This part carries a DN40 water valve between two pipe flanges 33 mm apart, centred by four M16 bolts on 110 mm or half-inch bolts on 98.4 mm. Measured from where pipe and stem axes cross, it holds a rubber liner (band 50 mm in bore and 22 wide, lips to 68 mm diameter); 16 mm long bushes of 16 mm diameter starting 27 mm above and below, and one of 18 mm starting 117 above; a 4 mm cross pin 110 up and 7 off the axis; an F07 mounting face 136 up; an M18 × 1.5 plug with a 23 × 4 mm head and 1.5 mm sealing ring, flush 66 below; and a 25 × 61 mm nameplate centred 74 up, 14.5 mm in front, on two 2 mm rivets 55 apart. It sees 24 bar, 1.24 kN from each 14 mm stem and rain; 10,000 a year, cheaply.

Grey iron, sand cast, is the cheap way to this shape. The mould parts on the plane through the stem's axis and the ears, so ring, neck and flange all draw with 2 degrees of draft. Pipe faces, nameplate seat and both ends carry about 2 mm of stock.

Each ear has a cast slot, 19 mm wide and 24 long, pointing at the pipe's axis. It takes both bolt circles and holds M16 bolts within 1.5 mm sideways. The ring is 82 mm outside, which leaves 7 mm of iron round the liner's recesses.

The stem bore steps down toward the liner from both ends, so each bush goes in from outside against a shoulder. From above it is 18 mm, then 16.5, then 16, then 14.5; the 16.5 mm length lets the middle bush pass freely. The pin hole runs right through, so the pin can be driven out. Epoxy powder covers the outside, with the fits masked.

The part in FreeCAD (millimetres):

```python
"""Body."""

import FreeCAD as App
import Part
from FreeCAD import Vector
from math import cos, radians, sin, sqrt, tan

FACE_TO_FACE = 33  # EN 558 series 20, DN40
RING_D, RIB_D, RIB_BLEND = 82, 90, 12
FOOT, TOP = 66, 136  # from the pipe's axis down to the bottom boss, and up to the top flange
WEB_T = 11
EAR_AT, EAR_R, EAR_SLOPE = 56.5, 16, 55
SLOT_AT, SLOT_TRAVEL, SLOT_W, SLOT_R = 54, 5, 19, 1.5  # M16 bolts of EN 1092 PN16 flanges on a 110 circle
NECK_W, NECK_T, NECK_R = 27, 26, 7
FOOT_W, FOOT_T, FOOT_R = 29, 28, 11
PAD_Y, PAD_W, PAD_FROM, PAD_TOP = 14.5, 26, 42, 106  # low enough for the rivets' heads to clear a pipe flange
LUG_X, LUG_Z, LUG_R, LUG_T = 13, 114, 9, 9
FLANGE_D, FLANGE_T = 90, 12
BOLT_CIRCLE, BOLT_HOLE = 70, 9  # ISO 5211 F07
RECESS_D, RECESS_DEPTH = 55, 3  # ISO 5211 F07 spigot recess
COLLAR_D = 50  # left as cast under the flange
BAND_D, BAND_W, BAND_CHAMFER = 50, 22, 1  # the band that the liner wraps
STEM_BORE, NECK_BORE = 14.5, 16.5  # clear of the stems, and of the middle bush on its way down
BUSH_SEAT, TOP_SEAT, SHOULDER_Z = 16, 18, 27  # each bush is pressed in from outside, against a shoulder
PLUG_D = 18
PLUG_PITCH = 1.5
PLUG_L = 12
PLUG_HEAD = 4
GASKET_T = 1.5
PLUG_SEAT_D, PLUG_SEAT, PLUG_THREAD = 23.5, PLUG_HEAD + GASKET_T, PLUG_HEAD + PLUG_L + 3 * PLUG_PITCH
PIN_D, PIN_X, PIN_Z = 4, 7, 110  # ISO 8752 spring pin; its slit faces away from the stem
STOCK, DRAFT = 2, 2  # machining stock, and draft in degrees
CAST_R, EDGE_R, LUG_BLEND = 3, 2.5, 2
LINER_D = 68
BUSH_L = 16
TAG_R = 2
TAG_Z = 74
RIVET_D = 2
RIVET_L = 4
RIVET_PITCH = 55
FACE = FACE_TO_FACE / 2
UNDERSIDE = TOP - FLANGE_T
LEAN = tan(radians(DRAFT))
TOP_BUSH_Z = TOP - RECESS_DEPTH - BUSH_L
RIVETS = [(0, TAG_Z - RIVET_PITCH / 2), (0, TAG_Z + RIVET_PITCH / 2)]


def polygon(points):
    """A flat face from its corners."""
    return Part.Face(Part.makePolygon(points + points[:1]))


def turned(profile):
    """A solid turned about the pipe's axis from corners (r, y)."""
    return polygon([Vector(r, y, 0) for r, y in profile]).revolve(Vector(0, 0, 0), Vector(0, 1, 0), 360)


def arc(points):
    """An arc through three points."""
    return Part.Arc(*points).toShape()


def line(start, end):
    """A straight edge."""
    return Part.LineSegment(start, end).toShape()


def around(centres, radius, y):
    """A wire at y round equal circles, whose centres (x, z) run counterclockwise."""
    points = [Vector(x, y, z) for x, z in centres]
    ways = [(b - a).normalize() for a, b in zip(points, points[1:] + points[:1])]
    edges = []
    for i, point in enumerate(points):
        before, after = ways[i - 1], ways[i]
        following = points[(i + 1) % len(points)]
        out = Vector(after.z, 0, -after.x) * radius
        start = point + Vector(before.z, 0, -before.x) * radius
        middle = point + (before - after).normalize() * radius
        edges += [arc([start, middle, point + out]), line(point + out, following + out)]
    return Part.Wire(edges)


def both_sides(corners):
    """The corners and their mirror images across u = 0."""
    return corners + [(-u, v) for u, v in reversed(corners) if u]


def gable(low, high, half):
    """Corners (y, z) of a slab that is drafted both ways from the parting at y = 0."""
    return both_sides([(0, low - half * LEAN), (half, low), (half, high), (0, high + half * LEAN)])


def midpoint(edge):
    """The point halfway along an edge."""
    return edge.valueAt(edge.getParameterByLength(edge.Length / 2))


def seams(body, *parts):
    """The edges of a body where its parts meet."""
    own = Part.makeCompound([edge for part in parts for edge in part.Edges])
    return [edge for edge in body.Edges if own.distToShape(Part.Vertex(midpoint(edge)))[0] > 1e-3]


def round_faces(solid, half):
    """Round the edges of the flat faces at y = -half and y = half."""
    edges = [e for e in solid.Edges if all(abs(abs(v.Y) - half) < 1e-4 for v in e.Vertexes)]
    return solid.makeFillet(EDGE_R, edges)


def make_post(width, thickness, radius, length):
    """A post along z, drafted from y = 0 and rounded at its four outer corners."""
    w, t = width / 2, thickness / 2
    section = both_sides([(w - t * LEAN, -t), (w, 0), (w - t * LEAN, t)])
    post = polygon([Vector(x, y, 0) for x, y in section]).extrude(Vector(0, 0, length))
    corners = [e for e in post.Edges if e.BoundBox.ZLength > 1 and abs(e.CenterOfMass.y) > 1]
    return post.makeFillet(radius, corners)


def make_web():
    """The flat web of the four ears, and the rib round the ring between them."""
    centre, slope = EAR_AT / sqrt(2), radians(EAR_SLOPE)
    along, across = Vector(cos(slope), 0, sin(slope)), Vector(sin(slope), 0, -cos(slope))
    ear = Vector(centre, 0, centre)
    # Centre of the blend between an ear's sloping side and the rib
    reach = ear.dot(across) + EAR_R + RIB_BLEND
    blend = across * reach + along * sqrt((RIB_D / 2 + RIB_BLEND) ** 2 - reach**2)
    toward = Vector(blend).normalize()
    sections = []
    for y in (-WEB_T / 2, 0, WEB_T / 2):
        inset = abs(y) * LEAN
        ear_r, blend_r, rib_r = EAR_R - inset, RIB_BLEND + inset, RIB_D / 2 - inset
        quarter = [
            ear + Vector(0, 0, ear_r),
            ear + Vector(cos(slope / 2), 0, sin(slope / 2)) * ear_r,
            ear + across * ear_r,
            blend - across * blend_r,
            blend - (across + toward).normalize() * blend_r,
            toward * rib_r,
        ]
        side = quarter + [Vector(rib_r, 0, 0)] + [Vector(q.x, 0, -q.z) for q in reversed(quarter)]
        edges = []
        for sign in (1, -1):
            p = [Vector(sign * q.x, y, sign * q.z) for q in side]
            edges += [
                arc(p[0:3]),
                line(p[2], p[3]),
                arc(p[3:6]),
                arc(p[5:8]),
                arc(p[7:10]),
                line(p[9], p[10]),
                arc(p[10:13]),
                line(p[12], Vector(-p[0].x, y, -p[0].z)),
            ]
        sections.append(Part.Wire(edges))
    return round_faces(Part.makeLoft(sections, True, True), WEB_T / 2)


def make_lug():
    """The round lug on the neck's side."""
    half = LUG_T / 2
    end_r = LUG_R - half * LEAN
    lug = turned([(0, -half), (end_r, -half), (LUG_R, 0), (end_r, half), (0, half)])
    return round_faces(lug.translated(Vector(LUG_X, 0, LUG_Z)), half)


def make_flange():
    """The top flange, with stock and draft on both faces."""
    corners = gable(UNDERSIDE - STOCK + 0.5, TOP + STOCK - 0.5, FLANGE_D / 2 + 1)
    slab = polygon([Vector(-FLANGE_D, y, z) for y, z in corners]).extrude(Vector(2 * FLANGE_D, 0, 0))
    return slab.common(Part.makeCylinder(FLANGE_D / 2, 2 * TOP))


def make_body_casting():
    """The body as it leaves the sand, parted at y = 0."""
    face = FACE + STOCK
    # Neck and bottom boss
    neck = make_post(NECK_W, NECK_T, NECK_R, UNDERSIDE)
    posts = neck.fuse(make_post(FOOT_W, FOOT_T, FOOT_R, -FOOT - STOCK))
    # Ring and ears
    ring = turned([(0, -face), (RING_D / 2, -face), (RING_D / 2 + face * LEAN, 0), (RING_D / 2, face), (0, face)])
    joined = posts.fuse(ring)
    casting = joined.makeFillet(CAST_R, seams(joined, posts, ring))
    web = make_web()
    joined = casting.fuse(web)
    casting = joined.makeFillet(EDGE_R, seams(joined, casting, web))
    # Pad for the nameplate
    back, front = NECK_R - NECK_T / 2, -PAD_Y - STOCK
    w, low, high = PAD_W / 2 - TAG_R, BAND_D / 2 + TAG_R, PAD_TOP - TAG_R
    corners = [(-w, low), (w, low), (w, high), (-w, high)]
    pad = Part.makeLoft(
        [around(corners, TAG_R, back), around(corners, TAG_R - (back - front) * LEAN, front)], True, True
    )
    casting = casting.fuse(pad)
    # Top flange and lug
    flange = make_flange()
    joined = casting.fuse(flange)
    casting = joined.makeFillet(LUG_BLEND, seams(joined, casting, flange))
    lug = make_lug()
    joined = casting.fuse(lug)
    edges = sorted(seams(joined, casting, lug), key=lambda e: midpoint(e).x)
    casting = joined.makeFillet(LUG_BLEND, edges)
    # Slots in the ears
    ends = [(SLOT_AT - SLOT_TRAVEL / 2, 0), (SLOT_AT + SLOT_TRAVEL / 2, 0)]
    slot = Part.makeLoft([around(ends, SLOT_W / 2 + abs(y) * LEAN, y) for y in (-face, 0, face)], True, True)
    slots = [slot.rotated(Vector(0, 0, 0), Vector(0, 1, 0), angle) for angle in (45, 135, 225, 315)]
    slotted = casting.cut(slots)
    rims = [e for e in seams(slotted, casting, *slots) if min(abs(v.Y) for v in e.Vertexes) > WEB_T / 3]
    return slotted.makeFillet(SLOT_R, rims)


band, corner = BAND_W / 2, BAND_CHAMFER
body = make_body_casting()

# Both faces, the recesses for the liner's lips, and the band between them
half = [
    (BAND_D / 2, band - corner),
    (BAND_D / 2 + corner, band),
    (LINER_D / 2, band),
    (LINER_D / 2, FACE),
    (RIB_D / 2, FACE),
    (RIB_D / 2, 2 * FACE),
    (0, 2 * FACE),
]
body = body.cut(turned([(r, -y) for r, y in reversed(half)] + half))

# Seat of the nameplate
seat_y = -PAD_Y - 2 * STOCK
seat = Part.makeBox(2 * PAD_W, 2 * STOCK, PAD_TOP + 1, Vector(-PAD_W, seat_y, -0.5))
seat = seat.cut(Part.makeCylinder(PAD_FROM, 2 * STOCK, Vector(0, seat_y, 0), Vector(0, 1, 0)))
body = body.cut(seat)

# Top flange and bottom boss
body = body.common(Part.makeBox(2 * FLANGE_D, 2 * FLANGE_D, FOOT + TOP, Vector(-FLANGE_D, -FLANGE_D, -FOOT)))
under = Vector(0, 0, UNDERSIDE - 2 * STOCK)
body = body.cut(
    Part.makeCylinder(FLANGE_D, 2 * STOCK, under).cut(Part.makeCylinder(COLLAR_D / 2, 2 * STOCK, under))
)
down, up = Vector(0, 0, -1), Vector(0, 0, 1)
body = body.cut(Part.makeCylinder(RECESS_D / 2, RECESS_DEPTH, Vector(0, 0, TOP), down))
for angle in (45, 135, 225, 315):
    x, y = BOLT_CIRCLE / 2 * cos(radians(angle)), BOLT_CIRCLE / 2 * sin(radians(angle))
    body = body.cut(Part.makeCylinder(BOLT_HOLE / 2, FLANGE_T + 1, Vector(x, y, TOP), down))

# Stem bore, stepped down toward the liner from both ends
for diameter, depth in (
    (TOP_SEAT, TOP - TOP_BUSH_Z),
    (NECK_BORE, TOP - SHOULDER_Z - BUSH_L),
    (BUSH_SEAT, TOP - SHOULDER_Z),
    (STEM_BORE, TOP + FOOT + 1),
):
    body = body.cut(Part.makeCylinder(diameter / 2, depth, Vector(0, 0, TOP), down))
for diameter, depth in (
    (PLUG_SEAT_D, PLUG_SEAT),
    (PLUG_D, PLUG_THREAD),
    (PLUG_D - PLUG_PITCH, FOOT - SHOULDER_Z - BUSH_L),
    (BUSH_SEAT, FOOT - SHOULDER_Z),
):
    body = body.cut(Part.makeCylinder(diameter / 2, depth, Vector(0, 0, -FOOT), up))

# Holes for the retaining pin and the rivets
body = body.cut(Part.makeCylinder(PIN_D / 2, 2 * PAD_Y, Vector(PIN_X, -PAD_Y, PIN_Z), Vector(0, 1, 0)))
for x, z in RIVETS:
    body = body.cut(Part.makeCylinder(RIVET_D / 2, RIVET_L, Vector(x, -PAD_Y, z), Vector(0, 1, 0)))

result = body.removeSplitter()
Part.show(result)
```
